The main switch of a desk robot sits inside its foot, under an overhanging body, where no finger reaches its knob. Design the piece that brings the knob out.

The datum is the switch's front face, on the knob's axis. The knob is 3 mm square, stands out 6.8 and slides 3 mm sideways, level with the desk. The foot's wall has a window there, 9.2 wide and centred on the travel; its sill is 3.7 below the knob's axis, and its top is open until the bearing housing closes it, 4.3 above the axis. The body's underside is 4.3 above the axis and its lower edge is 12.6 out from the datum; from there it curves up and away. A fingertip pushes sideways with up to 5 N. The piece goes on before the board is lowered into the foot, and must not come off in use. 10,000 a year.

A cap that presses onto the knob needs no screw and no change to the bought switch. Its socket is 2.92 square for a knob of 3, and grips over 5.5 mm. The sleeve round it is at most 5.35 wide. With 3 mm of travel that sweeps 8.35, so the 9.2 window leaves 0.4 on each side.

Beyond the sleeve it narrows to a blade, 4.9 tall and 2.2 thick at the tip, with the broad side facing the push. At 18 long overall, it ends 19.3 from the switch, 6.7 past the body's lower edge, where a fingertip can find it. With 5 N at the tip the blade's root sees 5 x 11 = 55 N mm, about 11 MPa, which ABS takes easily. The end is rounded by 0.8 for the finger. It is moulded on a square core pin and gated at the mouth, where the vestige is hidden.

The model, in CadQuery:

```python
"""Switch paddle. The origin is the middle of the socket's mouth, 1.3 in front of the switch's face.
z runs outward along the knob's axis, x is upright, and y is the way that the knob slides."""

import math
import cadquery as cq

LEAST_DRAFT = 0.6
KNOB = 3
PADDLE_SLEEVE, PADDLE_GRIP, PADDLE_L, PADDLE_BLADE = 5.4, 5.5, 18, 2.2  # it stands out from under the body, for a fingertip


def slope(angle):
    return math.tan(math.radians(angle))


def pad(length, width, tip, root, draft=LEAST_DRAFT):
    """A four-sided block along z: length (x) by width (y) at its tip, growing with the draft toward its root."""
    grow = 2 * abs(root - tip) * slope(draft)
    return (
        cq.Workplane("XY", origin=(0, 0, root))
        .rect(length + grow, width + grow)
        .workplane(offset=tip - root)
        .rect(length, width)
        .loft(ruled=True)
    )


socket = cq.Workplane("XY").rect(KNOB - 0.08, KNOB - 0.08).extrude(PADDLE_GRIP)

paddle = (
    pad(PADDLE_SLEEVE - 0.2, PADDLE_SLEEVE - 0.2, PADDLE_GRIP + 1.5, 0)
    .union(pad(PADDLE_SLEEVE - 0.5, PADDLE_BLADE, PADDLE_L, PADDLE_GRIP + 1.5))
    .faces(">Z")
    .edges()
    .fillet(0.8)
    .cut(socket)  # pressed on the switch's knob
)

result = paddle
```
